Cover the joint between a cable plug and its mating half with one soft sleeve. Take the plug's mating shoulder as the datum. Behind it the plug's shell is 11.5 mm high and 12 mm long, 18.2 mm wide over the first 6 mm and narrower after; ahead of it the contact housings reach 7 mm, and a latch stands 1.8 mm above the shell. Two 5 mm cables, one above the other, leave at the rear. The sleeve is threaded onto them before the plug is fitted, then pushed over the shell, where it must stay by its own grip. It lies loose on a machine's floor in dry air with some dust. The makers need 3,000 a year.

The sleeve has to stretch over the plug and hold, so it is moulded in TPE with a 1 mm wall. Where the shell sits, the inside is 17.7 mm wide, so an 18.2 mm shell stretches it by 0.5 mm. That grip replaces any clip. The inside height there is about 16 mm, which leaves room for the latch.

The mouth measures 20.4 x 18.6 mm and lies 19 mm ahead of the shoulder, so it also covers the contacts and the front of the mating half. Behind the shell the square section blends into a round neck, 12.1 mm outside and 10.1 mm inside, which just takes the two stacked cables.

It is 65 mm long and narrows steadily from mouth to neck, with at least 1° of draft, so a single long core draws out of the mouth.

The part in CadQuery (millimetres):

```python
"""Hood."""

import math
import cadquery as cq

DRAFT = 1
HOOD_L, HOOD_W, HOOD_H, HOOD_R, HOOD_WALL = 65, 20.4, 18.6, 2, 1
HOOD_TAPER, HOOD_NECK = (30, 54), 12.1


def tan(degrees):
    return math.tan(math.radians(degrees))


def hood_size(z):
    """Width, height and corner radius at z from the mouth: square, then blending into the round neck."""
    t = min(max((z - HOOD_TAPER[0]) / (HOOD_TAPER[1] - HOOD_TAPER[0]), 0), 1)
    blend, lean = t * t * (3 - 2 * t), 2 * tan(DRAFT)
    neck = HOOD_NECK + lean * (HOOD_L - z)
    width, height = ((size - lean * z) * (1 - blend) + neck * blend for size in (HOOD_W, HOOD_H))
    return width, height, HOOD_R * (1 - blend) + 0.49 * neck * blend


def hood_envelope(wall=0):
    rows = 26
    sections = []
    for z in (HOOD_L * k / rows for k in range(rows + 1)):
        width, height, radius = hood_size(z)
        face = cq.Face.makePlane(height - 2 * wall, width - 2 * wall)
        face = face.fillet2D(radius - wall, face.Vertices())
        sections.append(face.moved(cq.Location((0, 0, z))).outerWire())
    return cq.Workplane(obj=cq.Solid.makeLoft(sections))


result = hood_envelope().cut(hood_envelope(HOOD_WALL))
```
